- Upper bearing of a steering servo's output shaft, fitted from below into the ABS top cover.
- Shaft: glass-filled PBT, 4.92 across, swinging ±52° at up to 69 rpm.
- Datum: the cover's inner ceiling, z up, on the shaft's axis. A thrust collar on the shaft, up to 7.2 across, runs 0.09 below it.
- Above, a saver hub's foot, 6.8 across, turns at z 2.7.
- The cover has room for a seat within 13 mm across.
- Radial load at full lock: about 25 N at rated torque and 43 N in a wheel strike.
- It must not turn in the cover, and gets no oil after assembly.
- 100,000 a year, at a low price.

Slow swinging under a modest load doesn't call for a ball race. Running the plastic shaft straight in ABS would be cheaper still, but that pair wears, and play here shows at the wheels. A bush pressed from bronze powder brings its own oil and comes out of the die to size.

The bore is 5.0, which leaves 0.08 of play. Of the 2.5 length, 2.1 bears, so a strike gives 43 / (5 × 2.1) = 4 MPa, well within reach of oiled bronze. At 2.5 it also stays 0.2 under the hub's foot.

Outside it is 8.6 round with two flats, 8.0 apart. The flats key it in the cover, so the press fit needn't resist turning and can stay light on the ABS. They cost nothing, being part of the die.

Both mouths of the bore have a small chamfer that ends in a 0.15 land, because a punch with a feather edge would chip.

The model, in OpenSCAD:

```openscad
// Output bush.

$fn = 96;

FINE_LEAD_IN = 0.2;
BUSH_BORE = 5;
BUSH_D = 8.6;
BUSH_FLATS = 8;
BUSH_L = 2.5;

eps = 0.01;

// A round with a flat on each side in x.
module two_flats(d, across) {
    intersection() {
        circle(d = d);
        square([across, 2 * d], center = true);
    }
}

module bore() {
    r = BUSH_BORE / 2;
    land = 0.15; // each chamfer ends in a land, for the punch
    rotate_extrude()
        polygon([
            [0, -eps],
            [r + land + FINE_LEAD_IN, -eps],
            [r + land + FINE_LEAD_IN, 0],
            [r + land, FINE_LEAD_IN],
            [r, FINE_LEAD_IN],
            [r, BUSH_L - FINE_LEAD_IN],
            [r + land, BUSH_L - FINE_LEAD_IN],
            [r + land + FINE_LEAD_IN, BUSH_L],
            [r + land + FINE_LEAD_IN, BUSH_L + eps],
            [0, BUSH_L + eps]
        ]);
}

module bush() {
    difference() {
        linear_extrude(height = BUSH_L)
            two_flats(BUSH_D, BUSH_FLATS);
        bore();
    }
}

bush();
```
